Front of a tilting camera head, which should draw out with camera, servo and connector board on it. Datum: the tilt axis (x); y points backward, z up.

- Closes a case 65 x 29 mm. The head's front is at y -32; the joint stops at y -26.3 on two M3 inserts at x ±28. The case's opening is 25 mm high, and 49 mm wide between two ribs.
- Camera board rests at y -16.5, with screws at x and z ±7.5; its lens is 14 mm across.
- Window ring: 22.8 mm spigot, 3 mm long, centred in front.
- Tilt servo: body y -6 to 16.8, 12.2 mm high. Its tabs bear at x -11.8 from the +x side, with screws at y -8.5 and 19.3. Torque 0.22 N m.
- Connector board at y 28, screws at x -14, z ±5.5.
- The sponge seal needs even pressure between the two screws.
- IP67; 150 a year.

Plate, posts and a long tongue in one piece would be awkward to mill and costly to mould for 150 a year. I print it in PA12 powder, then seal its pores and paint it.

The plate is 5.7 mm thick. Two lips along its long edges, 1.6 mm thick and 6 mm deep, fit the case's opening with 0.3 mm of play and stiffen the plate between its screws, so that it presses the sponge evenly.

Four 4.6 mm posts carry the camera board behind a 15 mm hole for the lens. In front, a 23.3 mm recess takes the window ring with room for glue.

One tongue, 4.5 mm thick and 20 mm high, reaches back to y 28. The servo sits in a window in it with 0.3 mm round its body, and the connector board screws to its end. All small screws cut their own threads in 1.7 mm holes.

The model, in build123d:

```python
"""Camera cover. It carries the camera module on four posts, and the tilt servo and the head board on a tongue. Two lips locate it and keep it flat between its screws."""

from collections import namedtuple
from build123d import *

X = Vector(1, 0, 0)
Y = Vector(0, 1, 0)
SIDES = (1, -1)  # left, right
UPRIGHT = (Align.CENTER, Align.CENTER, Align.MIN)
PITCH = {2: 0.4, 2.5: 0.45, 3: 0.5, 4: 0.7, 5: 0.8}
CLEAR = {2: 2.4, 2.5: 2.9, 3: 3.4, 4: 4.5, 5: 5.5}
HEAD_W, HEAD_Y, HEAD_H, HEAD_WALL, HEAD_SEAM, HEAD_RIB_X = 65, (-32, 37), 29, 2, -25, 24.5
HEAD_CORNER_R = 4.5  # the four upright edges
HEAD_GAP = 1.3
HEAD_LIP = (1.6, 6)
HEAD_BOARD_Y = 28
HEAD_BOARD_HOLES = [(-14, s * 5.5) for s in SIDES]
HEAD_SCREW_X = 28
BEZEL_SEAT = (23, 3)
MICRO_X, MICRO_BODY, MICRO_W, MICRO_TAB, MICRO_HOLES = -20.3, (-6, 16.8), 12.2, (-10.5, -8.5), (-8.5, 19.3)
SENSOR_Y, SENSOR_HOLES = -16.5, [(s * 7.5, e * 7.5) for e in (-1, 1) for s in SIDES]
Drilled = namedtuple("Drilled", "at along d depth kind blind pitch", defaults=("drill", False, None))  # kind: drill, ream or tap


def facing(at, way, x_dir=None):
    """The place at a point whose Z points along way."""
    return Plane(at, x_dir=x_dir, z_dir=way).location


def rod(d, at, along, length, mode=Mode.ADD):
    with Locations(facing(at, along)):
        Cylinder(d / 2, length, align=UPRIGHT, mode=mode)


def block(xs, ys, zs, mode=Mode.ADD):
    with Locations((min(xs), min(ys), min(zs))):
        Box(*(abs(b - a) for a, b in (xs, ys, zs)), align=Align.MIN, mode=mode)


def drill(holes):
    """Threads stand at their major diameter; under a blind one the tapping drill goes three pitches further."""
    cuts = [(hole.d, hole.depth, hole) for hole in holes] + [(hole.d - PITCH[hole.d], hole.depth + 3 * PITCH[hole.d], hole) for hole in holes if hole.blind]
    if cuts:
        add([Solid.make_cylinder(d / 2, depth, Plane(hole.at, z_dir=hole.along)) for d, depth, hole in cuts], mode=Mode.SUBTRACT)


def outline(points, radius=0):
    """A polygon; a third number rounds that corner."""
    turning = sum(a[0] * b[1] - a[1] * b[0] for a, b in zip(points, [*points[1:], points[0]]))
    with BuildSketch() as shape:
        Polygon(*[p[:2] for p in points[::1 if turning > 0 else -1]], align=None)
        for p in points:
            if r := (p[2] if len(p) > 2 else radius):
                fillet(shape.vertices().sort_by_distance((*p[:2], 0))[0], r)
    return shape.sketch


def oblong(xs, ys, radius=0):
    return outline([(xs[0], ys[0]), (xs[1], ys[0]), (xs[1], ys[1]), (xs[0], ys[1])], radius)


def both(half):
    return (-half, half)


def slab(plane, sketch, thickness, mode=Mode.ADD):
    extrude(plane * sketch, thickness, dir=plane.z_dir, mode=mode)


def level(z):
    return Plane.XY.offset(z)


def across(y):
    """The upright plane at y: its sketch is (x, z), and it grows forward."""
    return Plane.XZ.offset(-y)


def pierce(d, points, along, depth):
    drill([Drilled(at, along, d, depth) for at in points])


def head_outline():
    return oblong(both(HEAD_W / 2), both(HEAD_H / 2), 1.5)


SLED_X = (MICRO_X - MICRO_TAB[1] - 4.5, MICRO_X - MICRO_TAB[1])
HEAD_SCREW_Y = HEAD_Y[0] + 1

front, back, lip = HEAD_Y[0], HEAD_SEAM - HEAD_GAP, HEAD_H / 2 - HEAD_WALL - 0.3
with BuildPart() as cover:
    slab(across(back), head_outline(), back - front)
    slab(level(-HEAD_H / 2), oblong(both(HEAD_W / 2), (front, 0), HEAD_CORNER_R), HEAD_H, Mode.INTERSECT)
    for s in SIDES:
        block(both(HEAD_RIB_X - 1), (back, back + HEAD_LIP[1]), (s * lip, s * (lip - HEAD_LIP[0])))
    slab(Plane.YZ.offset(SLED_X[0]), outline([(back, -10), (HEAD_BOARD_Y, -10, 1), (HEAD_BOARD_Y, 10, 1), (back, 10)]), SLED_X[1] - SLED_X[0])
    pierce(1.7, [(x, HEAD_BOARD_Y, z) for x, z in HEAD_BOARD_HOLES], -Y, 6)
    block(SLED_X, (MICRO_BODY[0] - 0.3, MICRO_BODY[1] + 0.3), both(MICRO_W / 2 + 0.3), Mode.SUBTRACT)
    pierce(1.7, [(SLED_X[1], y, 0) for y in MICRO_HOLES], -X, SLED_X[1] - SLED_X[0])
    for x, z in SENSOR_HOLES:
        rod(4.6, (x, back, z), Y, SENSOR_Y - back)
        pierce(1.7, [(x, SENSOR_Y, z)], -Y, 7)
    pierce(15, [(0, front, 0)], Y, SENSOR_Y - front)
    pierce(BEZEL_SEAT[0] + 0.3, [(0, front, 0)], Y, BEZEL_SEAT[1])
    pierce(CLEAR[3], [(s * HEAD_SCREW_X, front, 0) for s in SIDES], Y, back - front)
    pierce(6.4, [(s * HEAD_SCREW_X, front, 0) for s in SIDES], Y, HEAD_SCREW_Y - front)

result = cover.part
```
